- Closes a small vented make-up tank for coolant and carries its filler and level switch.
- Tank: 304 stainless square tube, 160 mm outside, 2 mm wall, outer corner radius 4. The lid is welded on top.
- Filler: a 35 mm neck, welded in. Its 60 mm cap tops out 80 mm above the lid's underside, and staff unscrew it by hand from the rear.
- Level switch: in a welded boss of 27.8 mm. A 17 mm float hangs on its stem inside and must stay clear of the walls.
- Neighbour, from the lid's centre (x to the front, y along the unit): a fan casing 408 mm in diameter, axis parallel to x, at y = +85 and 296 mm above the lid's underside. Its bolted flange, 464 mm in diameter, stands at x = +21.5 to +25.5. It blows to the rear.
- No pressure; glycol up to 65 °C. 100 a year.

The fan decides where the holes go. With the filler at mid-lid, its cap would come within 20 mm of the casing and run about 5 mm into the flange. I put it at x = −50, y = −50: toward the rear, where staff reach it, and away from the fan. The gap to the casing grows to 37 mm, and the flange is 48 mm off.

The level switch goes at x = 20, y = −20. Its float hangs about 50 mm from the nearest wall, and the 76 mm between centres leaves room for a spanner beside the cap.

The lid is a flat 304 plate, 3.04 mm thick, which welds to the tank and gives neck and boss a firm seat. Its outline is the tank's: 160 mm square with 4 mm corners, so the weld runs along one edge all round.

It is laser-cut, with holes of 35.3 and 28 mm, 0.2 to 0.3 over the pieces that drop in. Tank and lid are powder-coated together after welding.

The model, in OpenSCAD:

```openscad
// Tank lid.

$fn = 96;

THICK = 3.04;
WELD_PLAY = 0.2;
BOSS_D = 27.8;
TANK = 160;
TANK_WALL = 2;
STUB_HOLE = 35.32;
BOSS_HOLE = BOSS_D + WELD_PLAY;

// on the tank's lid, out of the fan's blast
FILLER_AT = [-50, -50];
LEVEL_AT = [20, -20];

eps = 0.01;

module hole(at, d) {
    translate([at[0], at[1], -eps])
        cylinder(h = THICK + 2 * eps, d = d);
}

module lid() {
    difference() {
        linear_extrude(THICK)
            offset(r = 2 * TANK_WALL)
                square(TANK - 4 * TANK_WALL, center = true);
        hole(FILLER_AT, STUB_HOLE);
        hole(LEVEL_AT, BOSS_HOLE);
    }
}

lid();
```
